This part joins a motor's magnet ring, shaft and propeller hub, and turns at up to 4,000 rpm. Depths are below its top face, on the shaft axis.

The shaft's press seat is 12.54 mm, under a 16 mm head that rests on the top face. The upper bearing's inner ring, 15.8 mm across, lies at 9 mm; so does the top of the fixed 30 mm tower round it. Windings between 52 and 76 mm diameter reach up to 6 mm. The magnet ring, 85 mm bore and 88 mm outside, starts at 2.5 mm.

The hub sits on top. Its four M4 screws, on a 22 mm square, reach 7 mm down. Two blade bolts with 10 mm nuts hang up to 2 mm below the hub, 35 mm either side of the axis, parallel to a side of the square.

It carries 140 N of lift and 5 N m. The windings need air. Build rate: 600 a year.

Torque runs from the rim to the hub screws, and lift from those screws to the shaft's head. The centre is therefore thick and the rest light. It is turned from 7075-T6, whose strength suits short threads, then drilled and anodised.

Out to 42 mm diameter the disc is 7 mm thick, giving the M4 screws full thread. Outside 47 mm it thins to 4.5 mm and clears the windings by 1.5 mm. A 15.6 mm boss reaches down to the inner ring without touching the tower. The 12.5 mm bore gives 0.04 mm of press.

An 84.95 mm step centres the magnet ring, which is bonded under an 88 mm flange.

Ten 14 mm vents lie on a 34 mm radius, with 7 mm spokes between them. An even number puts one under each blade bolt.

The model, in OpenSCAD:

```openscad
// Motor bell. Z points up along the shaft axis, and the top face is at Z = 44.

$fn = 192;

eps = 0.01;

LEAD_IN = 0.5;
POD_D = 88;
TOWER_TOP = 35;
RING_TO = 41.5;
RING_BORE = 85;
BELL_UNDER = 39.5;
BELL_TOP = 44;
BELL_VENT_D = 14;
BELL_VENT_AT = 34;
SHAFT_SEAT = 12.5;
// Turned outlines are lists of [diameter, z].
BELL_TURNED = [
    [15.6, TOWER_TOP],
    [15.6, 37],
    [42, 37],
    [47, BELL_UNDER],
    [RING_BORE - 1, BELL_UNDER],
    [RING_BORE - 0.05, BELL_UNDER + LEAD_IN],
    [RING_BORE - 0.05, RING_TO],
    [POD_D, RING_TO],
    [POD_D, BELL_TOP - 1.5],
    [POD_D - 3, BELL_TOP]
];
BELL_BORED = [
    [SHAFT_SEAT, TOWER_TOP],
    [SHAFT_SEAT, BELL_TOP - LEAD_IN],
    [SHAFT_SEAT + 1, BELL_TOP]
];
HUB_SQUARE = 22;

function around(radius, angles) = [for (a = angles) radius * [cos(a), sin(a)]];

function corners(x, y) = [[x, y], [-x, y], [-x, -y], [x, -y]];

function reversed(list) = [for (i = [len(list) - 1 : -1 : 0]) list[i]];

// Revolves a turned outline, with its bore, about Z.
module turn(outside, inside) {
    rotate_extrude()
        polygon([for (p = concat(outside, reversed(inside))) [p[0] / 2, p[1]]]);
}

module holes(d, points, top, depth) {
    for (p = points)
        translate([p[0], p[1], top - depth - eps])
            cylinder(d = d, h = depth + 2 * eps);
}

HUB_HOLES = corners(HUB_SQUARE / 2, HUB_SQUARE / 2);
BELL_VENTS = around(BELL_VENT_AT, [0 : 36 : 324]);

difference() {
    turn(BELL_TURNED, BELL_BORED);
    holes(BELL_VENT_D, BELL_VENTS, BELL_TOP, BELL_TOP - TOWER_TOP);
    holes(4, HUB_HOLES, BELL_TOP, BELL_TOP - TOWER_TOP);
}
```
